- Insulates the copper wires from the steel in one slot of a 220 V motor stator.
- Slot, measured from the motor axis: starts at radius 25.3, 4.1 mm wide; widens to 5.6 mm at radius 30.6; ends in a round bottom of radius 2.8 centred at radius 31. Its area is about 40 mm².
- The wires enter from the bore side, through a 2 mm mouth.
- Steel stack 70 mm long with sharp stamped edges. The coil ends spread out from 3 mm beyond each face.
- A closing wedge slides in afterwards and laps the inside of the liner's two edges.
- Copper needs 16 mm² of the slot, loosely packed.
- Up to 120 °C; varnished in place.
- 720,000 a year.

Every tenth of a millimetre here comes out of the room for copper. Polyester film of 0.2 mm takes about 4 mm² of the slot, a tenth of it, and stands the temperature.

The liner is a single U that follows the slot's sides and round bottom. It stays open towards the bore, so the wires can be laid in, and its two straight legs run right up to the slot's start, where the wedge can lap them.

It is 75 mm long and stands 2.5 mm out of the stack at each end. That keeps the wires off the sharp edges and still stops 0.5 mm short of where the coil ends spread.

With 720,000 needed a year the shape has to be simple: a plain rectangle cut from film and formed hot, with the same section all along and no folded cuffs.

CAD program (FreeCAD, mm):

```python
"""Slot liner."""

import FreeCAD as App
import Part
from FreeCAD import Vector
from math import cos, radians, sin, tan

STACK_L = 70
SLOTS = 24
SLOT_START = 25.3
SLOT_AT = 31
SLOT_R = 2.8
SLOT_PITCH = 360 / SLOTS
LINER_T = 0.2
CUFF = 2.5


def slot(start, inset):
    """A round-bottomed stator slot on +x, between parallel teeth."""
    r, lean = SLOT_R - inset, radians(SLOT_PITCH / 2)
    x, y, neck = SLOT_AT - r * sin(lean), r * cos(lean), r / cos(lean) - (SLOT_AT - start) * tan(lean)
    sides = Part.makePolygon([
        Vector(x, y, -CUFF),
        Vector(start, neck, -CUFF),
        Vector(start, -neck, -CUFF),
        Vector(x, -y, -CUFF),
    ])
    bottom = Part.Arc(Vector(x, -y, -CUFF), Vector(SLOT_AT + r, 0, -CUFF), Vector(x, y, -CUFF))
    return Part.Face(Part.Wire(sides.Edges + [bottom.toShape()]))


length = Vector(0, 0, STACK_L + 2 * CUFF)
liner = slot(SLOT_START, 0).extrude(length)
liner = liner.cut(slot(SLOT_START, LINER_T).extrude(length))

result = liner
Part.show(result)
```
